Background: the idler of a rubber-tracked farm rover runs on the ground inside the track. Its aluminium wheels need a soft running surface.

What it has to suit:
- a rim 190 mm in diameter and 27 mm wide, with a rib round its middle, 3 mm high and 6 mm wide at the top;
- the track's inner face, at 105 mm from the axle;
- the track's guide lugs, 17 mm high, which pass 3 mm from the rim's inner edge and may lean against it;
- 710 N on one wheel at worst, and side push from the lugs in every turn;
- about 175 rpm at top speed, in mud and grit, from -10 to 45 °C.

It must not creep or come off the rim. 100 a year.

Side push in turns would work a stretched-on ring off its rim. I therefore mould the tyre straight onto the wheel and vulcanise it there. The rubber also closes over the rib, so it is held by shape if the bond starts to fail at an edge.

Natural rubber suits the constant flexing and the cuts from grit.

The track's radius sets the outside at 210 mm, which makes the tyre 10 mm thick, and 7 mm over the rib. It covers the full 27 mm of the rim, so the track's inner face runs on rubber alone. The guide lugs reach 7 mm further in than the rubber, so one that leans over also rubs on the rim's aluminium side.

Both outer edges have 2 mm chamfers. A lug that leans over meets a slope there and not a sharp corner that would tear.

The model, in build123d:

```python
"""Idler tyre."""

from build123d import *

IDLER_D = 210
TYRE_T = 10
WHEEL_W = 27
TYRE_KEY_W, TYRE_KEY_H = 6, 3  # a rib round the rim, over which the tyre is vulcanised


def outline(points, plane=Plane.XY):
    """A sketch through points (u, v) or (u, v, corner radius)."""
    with BuildSketch(plane) as sketch:
        with BuildLine():
            Polyline([p[:2] for p in points], close=True)
        make_face()
        for u, v, *radius in points:
            if radius and radius[0]:
                fillet(sketch.vertices().sort_by_distance((u, v, 0))[0], radius[0])
    return sketch.sketch


def turned(points, mode=Mode.ADD, axis=Axis.Z):
    """Revolves a profile of (radius, z) points."""
    revolve(outline(points, Plane.XZ if axis == Axis.Z else Plane.XY), axis, mode=mode)


def rim_profile(d):
    """From the inner face over the tyre's key to the outer face."""
    r, a, b = d / 2 - TYRE_T, (WHEEL_W - TYRE_KEY_W) / 2, (WHEEL_W + TYRE_KEY_W) / 2
    return [(r, 0), (r, a - 1), (r + TYRE_KEY_H, a), (r + TYRE_KEY_H, b), (r, b + 1), (r, WHEEL_W)]


def tyre_profile(d):
    return [(d / 2 - 2, 0), (d / 2, 2), (d / 2, WHEEL_W - 2), (d / 2 - 2, WHEEL_W), *rim_profile(d)[::-1]]


d = IDLER_D

with BuildPart() as part:
    turned(tyre_profile(d))

result = part.part
```
